A small trip magnet needs a former for its coil. The coil has 1,490 turns of 0.118 mm enamelled copper wire and should come to about 96 ohms. It gets a pulse of 0.16 A for 10 ms, so heat is no issue, but the magnet works in a breaker that runs warm, and the former has to be self-extinguishing.

The former drops into a steel pot with a bore of 16 mm, where it has 16 mm of length between the pot's floor and a steel flange. Through its middle run a sliding armature of 7.9 mm and a fixed pole of 7.94 mm, which must never rub or be gripped. It is wound by machine before it goes in. Its two leads, AWG26 in PTFE, come with the coil and are threaded out through a 2.5 mm hole in the pot's side, whose middle is 2 mm from the floor. Yearly number: 10,000.

The wire needs room, so the walls are as thin as they mould well: 0.9 mm for the tube and 1 mm for both flanges. Glass-filled, flame-retardant nylon stays stiff at that thickness, under the winding's pull and in the warmth.

The bore is 8.4 mm, which leaves the armature 0.25 mm all round when both are central. But the former can sit 0.1 mm off centre in the pot, and the armature 0.05 mm in its guide, which leaves 0.1 mm at worst. With a bore of 8.2 mm, and a full 1 mm of tube wall, they would touch. The tube's outside is then 10.2 mm. The flanges are 15.8 mm across, 0.2 mm less than the pot, and the length of 16 mm fills its place. That leaves a winding space 14 mm long and 2.8 mm deep. The coil may fill it to 15 mm only, because the flat described below cuts the flanges to 7.5 mm from the axis. The turns, about 0.135 mm thick with their enamel, need 27 of the 34 mm² up to there. Laid that closely, they end at 14.1 mm and have a mean turn of 38.1 mm, so 57 m of wire: 0.0172 × 57 / 0.0109 = 90 ohms, 6% under the 96. Wound so loosely that it reaches 15 mm, the coil has 93 ohms.

The mould parts through the axis, and a pin from each end forms the bore. One side of the flanges is cut flat, 7.5 mm from the axis. The gate sits there, and its scar stays clear of the pot.

The coil goes into the pot with its leads on. They have to pass the inner flange to reach the hole in the pot's side, and a plain flange would leave them 0.1 mm at its rim and 0.5 mm at the flat, while each is about 0.8 mm thick. So that flange has a slot in its rim, 2.5 mm wide and 1 mm deep, a quarter turn from the flat, where it draws with the mould. The two leads lie in it side by side, with 1.1 mm between its floor and the pot. The slotted flange goes in first, with its slot toward the hole. Above a diameter of 13.8 mm the winding must stop 2.5 mm short of that flange, to leave the leads room; this costs 1.5 mm² of the winding space, and leaves 32 mm² for the 27 that the turns need.

The part in CadQuery (millimetres):

```python
"""Bobbin."""

import cadquery as cq

GAP = 0.2  # play between mouldings
SCAR = 0.5  # room for a gate's scar
POT_Y = (-135, -161)
POT_BORE = 16
POT_END = 4
MAGNET_T = 5
SHUNT_T = 1
ARMATURE_D = 8
LEAD_SLOT = (2.5, 1)  # width and depth, in the inner flange's rim

POT_L = POT_Y[0] - POT_Y[1]
BOBBIN_L = POT_L - POT_END - SHUNT_T - MAGNET_T

groove = (
    cq.Workplane("XY", origin=(0, 0, 1))
    .circle(POT_BORE / 2 + 1)
    .circle((ARMATURE_D + 2.2) / 2)
    .extrude(BOBBIN_L - 2)
)

flat = cq.Workplane("XY", origin=(POT_BORE / 2 - SCAR, 0, 0)).box(
    POT_BORE, 2 * POT_BORE, BOBBIN_L, centered=(False, True, False)
)

# Lets the leads pass the inner flange, to the hole in the pot's side
slot = cq.Workplane("XY", origin=(0, (POT_BORE - GAP) / 2 - LEAD_SLOT[1], 0)).box(
    LEAD_SLOT[0], POT_BORE, 1, centered=(True, False, False)
)

bobbin = (
    cq.Workplane("XY")
    .circle((POT_BORE - GAP) / 2)
    .circle((ARMATURE_D + 2 * GAP) / 2)  # clears the armature when both sit off centre
    .extrude(BOBBIN_L)
    .cut(groove)
    .cut(flat)
    .cut(slot)
)

result = bobbin
```
